The carriage of a linear axis ends in four sharp sawn corners that hands and the fixed cover could meet. Each needs an end cap; one shape must do for all four, 800 a year.

Measure x from the module's middle and z from its underside. The carriage end runs from z = 62 to 73.5 under the cover, then, with its underside at z = 67.5 from x = 56.5, out over the base wall to x = 70 and up to the tool face at z = 90.5. The inner side of that upright is at x = 57.5. Below it a groove reaches x = 62, floor at z = 73.5, roof falling at 24° from z = 79.6 to 77.6; the cover's edge runs there. M4 threads, 8.5 mm deep, sit at x = 39 and 50, z = 69.5.

The base wall fills x = 59.5 to 70 up to z = 66. A bearing block comes alongside as far as x = 31. Lengthwise there are 21 mm free, with the end buffers pressed flush with the bearing block. Only light knocks are expected.

A cap that may touch the anodised cover should be softer than it and slide well, so I take black acetal. At 800 a year of a flat shape, profiling it from plate beats paying for a mould.

The outline repeats the carriage's end, including the cover's groove, so the cover edge keeps the same play. Top and bottom stay 0.5 mm inside the carriage, except over the base wall, where the undersides are level and 1.5 mm above the wall. A tool plate then never rests on plastic, provided that the cap is screwed on level: the 4.5 mm holes, only 11 mm apart, could let its outer end rise 1.2 mm. Hold its top 0.5 mm below a straightedge on the tool face while the screws are tightened. The inner end stops at x = 33, 2 mm clear of the bearing block. The outer edge runs straight down, flush with the carriage's side: stepped in by 2.5 mm below z = 71, it would leave 3.5 mm of the carriage's sawn edge bare to hands. That edge still stands 0.5 mm proud of the cap at the tool face and on the upright's inner side, and the play in the holes can bare 0.25 mm of it on the outer side. I therefore ask the carriage's designer to have the end edges of the upright chamfered 0.5 mm, down to z = 67.5, before the caps go on.

Thickness is 9 mm. Two M4 screws 16 mm long then reach 7 mm into the carriage. Their heads stand proud but lie under the cover, out of sight and reach, and cap and heads together use 13 of the 21 mm.

Both faces are plain, so the piece turned round fits the opposite corner.

The model, in FreeCAD:

```python
"""Ledge cap."""

import math

import FreeCAD as App
import Part
from FreeCAD import Vector

CLEARANCE = {3: 3.4, 4: 4.5, 5: 5.5, 6: 6.6}
WIDTH = 140
HALF = WIDTH / 2
SEAT_Z = 34
RUNNER_H = 28
COVER_Z = 87
COVER_FLAT = 76
SLOPE = 24
LEDGE_Z = 90.5
LEDGE_W = 12.5
LEDGE_X = HALF - LEDGE_W
WING_Z, GROOVE_X, GROOVE_PLAY, GROOVE_R = 67.5, 62, 1.2, 2
UNDER_Z = SEAT_Z + RUNNER_H
UNDER_X = 56.5
DECK_Z = 73.5
CAP_T, CAP_DROP, CAP_TAIL_X = 9, 0.5, 33
CAP_SCREWS = [(x, 69.5) for x in (39, 50)]


def groove_roof(x):
    slope = math.radians(SLOPE)
    return x, COVER_Z + GROOVE_PLAY / math.cos(slope) - (x - COVER_FLAT / 2) * math.tan(slope)


GROOVE = [(*groove_roof(GROOVE_X), GROOVE_R), (GROOVE_X, DECK_Z, GROOVE_R)]
CAP_OUTLINE = [(CAP_TAIL_X, UNDER_Z + CAP_DROP, 1), (UNDER_X - CAP_DROP, UNDER_Z + CAP_DROP, 1), (UNDER_X - CAP_DROP, WING_Z, 1.7),
               (HALF, WING_Z, 0.5), (HALF, LEDGE_Z - CAP_DROP, 0.5),
               (LEDGE_X + CAP_DROP, LEDGE_Z - CAP_DROP, 0.5), (*groove_roof(LEDGE_X + CAP_DROP), 0.5), *GROOVE, (CAP_TAIL_X, DECK_Z, 1)]


def shape(corners, y):
    """Face in the XZ direction at the given y, from (x, z, corner radius)."""
    points = [Vector(x, y, z) for x, z, _ in corners]
    arcs = []
    for i, (_, _, radius) in enumerate(corners):
        corner = points[i]
        back = (points[i - 1] - corner).normalize()
        ahead = (points[(i + 1) % len(points)] - corner).normalize()
        half_angle = back.getAngle(ahead) / 2
        setback = radius / math.tan(half_angle)
        middle = (back + ahead).normalize() * (radius / math.sin(half_angle) - radius)
        arcs.append((corner + back * setback, corner + middle, corner + ahead * setback))

    edges = []
    for i, (start, middle, end) in enumerate(arcs):
        edges.append(Part.Arc(start, middle, end).toShape())
        edges.append(Part.LineSegment(end, arcs[(i + 1) % len(arcs)][0]).toShape())
    return Part.Face(Part.Wire(edges))


cap = shape(CAP_OUTLINE, -CAP_T / 2).extrude(Vector(0, CAP_T, 0))
for x, z in CAP_SCREWS:
    cap = cap.cut(Part.makeCylinder(CLEARANCE[4] / 2, CAP_T + 2, Vector(x, -CAP_T / 2 - 1, z), Vector(0, 1, 0)))

result = cap
Part.show(result)
```
